This piece carries a drone's rotor motor above its arm and houses the speed controller. Heights count from its underside, x runs outward from the rotor's axis, and y across.

The motor is 104 mm in diameter. Its base has a 20 mm centre bore, in which the turning shaft ends 1.5 mm above the seat, and four M4 threads on a 40 mm circle, at 45 degrees to the arm. Three 4 mm leads enter at y = 22. It pulls up with 165 N and twists with 7.5 N m.

The controller, 80 x 35 mm and 18 mm high, is centred at x = -38 and sheds about 30 W. Its heat spreader, from x = -76 to -24 and 32 mm wide, rises to 24.3 mm, under a 1.5 mm heat pad that wants 0.3 mm of squeeze. A plate closes the underside. M3 screws reach 8.5 mm up from below at x = -38 and 41, y = ±28.

Keep within x = -90 and 50, and 70 mm of width. Rain and propeller wash reach it. 180 a year.

Thrust, alignment and heat meet in one piece, so I mill it from 6061-T6, then tumble and anodise it. A bent sheet box would need a separate heat sink and a joint in the heat's way.

It is a box of 133 x 64 mm, 29 mm high, with 2 mm walls. The roof is 3.5 mm thick, for the motor's screws, and its inside is 25.5 mm up, which squeezes the pad to 1.2 mm.

The motor's bell reaches to 52 mm from the axis. Inboard of 54 mm the roof is free, so it rises by 6 mm there and four 3 mm grooves cut it into fins in the propeller's wash.

A 19.9 mm spigot, 1.2 mm high, centres the motor, and a 12 mm hole passes its leads with a grommet. The walls swell inward round four M3 threads, 12 mm deep. Between the swellings 48 mm remain for the 35 mm controller.

CAD program (FreeCAD, mm):

```python
"""Motor saddle. Here z counts from the axis of the arm's tube: the underside is at z = 24."""

import math
import FreeCAD as App
import Part
from FreeCAD import Vector

ARM_TIP = 49
CLAMP_FLANGE = (18.5, 22.5)
SADDLE_X, SADDLE_W, SADDLE_R, SADDLE_WALL, SADDLE_ROOF, SADDLE_TOP = (-84, ARM_TIP), 64, 5, 2, 3.5, 53
FIN_END, FIN_TOP, FIN_GROOVES, FIN_GROOVE = -54, 59, (-78, -72, -66, -60), 3  # cooling fins over the speed controller
MOTOR_SEAT = (19.9, 1.2)  # pilots the motor's base
FLOOR_T, BOSS_R, POCKET_R, SADDLE_TAP = 1.5, 4, 4.5, 12
SADDLE_FOOT = CLAMP_FLANGE[1] + FLOOR_T
SADDLE_SCREWS = [(x, y) for x in (-38, 41) for y in (-28, 28)]
PHASE_HOLE = (0, 22)
PHASE_HOLE_D = 12
MOTOR_PCD = 40


def circle_of(d, count, start=45):
    angles = [math.radians(start + 360 * k / count) for k in range(count)]
    return [(d / 2 * math.cos(a), d / 2 * math.sin(a)) for a in angles]


def outline(points, r=0):
    """A polygon; r, or a point's third number, rounds its corner."""
    corners = [Vector(p[0], p[1], 0) for p in points]
    bends = []
    for i, corner in enumerate(corners):
        radius = points[i][2] if len(points[i]) > 2 else r
        if not radius:
            bends.append([corner])
            continue
        u = (corners[i - 1] - corner).normalize()
        v = (corners[(i + 1) % len(corners)] - corner).normalize()
        half = u.getAngle(v) / 2
        start = corner + u * (radius / math.tan(half))
        end = corner + v * (radius / math.tan(half))
        middle = corner + (u + v).normalize() * (radius / math.sin(half) - radius)
        bends.append([start, middle, end])
    edges = []
    for i, bend in enumerate(bends):
        edges.append(Part.LineSegment(bends[i - 1][-1], bend[0]).toShape())
        if len(bend) == 3:
            edges.append(Part.Arc(*bend).toShape())
    return Part.Face(Part.Wire(edges))


def prism(face, span):
    """Extrudes an outline along z."""
    solid = face.extrude(Vector(0, 0, span[1] - span[0]))
    return solid.translated(Vector(0, 0, span[0]))


def rods(centres, d, span):
    """Round pads along z, or holes."""
    return [Part.makeCylinder(d / 2, span[1] - span[0], Vector(x, y, span[0])) for x, y in centres]


O = [(0, 0)]
THROUGH = (-400, 400)


def saddle_outline():
    (x0, x1), y = SADDLE_X, SADDLE_W / 2
    return outline([(x0, -y), (x1, -y), (x1, y), (x0, y)], SADDLE_R)


def saddle_room():
    """The speed controller's room, with a boss for each screw."""
    (back, _), _, (front, y), _ = [(x, abs(y)) for x, y in SADDLE_SCREWS]
    x0, x1, side, tip = SADDLE_X[0] + SADDLE_WALL, SADDLE_X[1] - SADDLE_WALL, SADDLE_W / 2 - SADDLE_WALL, y - BOSS_R
    half = [(x0, side, POCKET_R), (back - 10, side, POCKET_R), (back - BOSS_R, tip, BOSS_R), (back + BOSS_R, tip, BOSS_R), (back + 10, side, POCKET_R),
            (front - 10, side, POCKET_R), (front - BOSS_R, tip, BOSS_R), (x1, tip, POCKET_R)]
    return outline([(x, -y, r) for x, y, r in half] + half[::-1])


def fin_outline():
    x0, y = SADDLE_X[0], SADDLE_W / 2
    return outline([(x0, -y, SADDLE_R), (FIN_END, -y), (FIN_END, y), (x0, y, SADDLE_R)])


saddle = prism(saddle_outline(), (SADDLE_FOOT, SADDLE_TOP))
saddle = saddle.fuse(prism(fin_outline(), (SADDLE_TOP, FIN_TOP))).removeSplitter()
for x in FIN_GROOVES:
    saddle = saddle.cut(Part.makeBox(FIN_GROOVE, THROUGH[1] - THROUGH[0], FIN_TOP - SADDLE_TOP,
                                     Vector(x - FIN_GROOVE / 2, THROUGH[0], SADDLE_TOP)))
saddle = saddle.fuse(rods(O, MOTOR_SEAT[0], (SADDLE_TOP, SADDLE_TOP + MOTOR_SEAT[1]))).removeSplitter()
saddle = saddle.cut(prism(saddle_room(), (SADDLE_FOOT, SADDLE_TOP - SADDLE_ROOF)))
saddle = saddle.cut(rods(circle_of(MOTOR_PCD, 4), 4.5, THROUGH))
saddle = saddle.cut(rods([PHASE_HOLE], PHASE_HOLE_D, THROUGH))
saddle = saddle.cut(rods(SADDLE_SCREWS, 3, (SADDLE_FOOT, SADDLE_FOOT + SADDLE_TAP)))  # M3

result = saddle.removeSplitter()
Part.show(result)
```
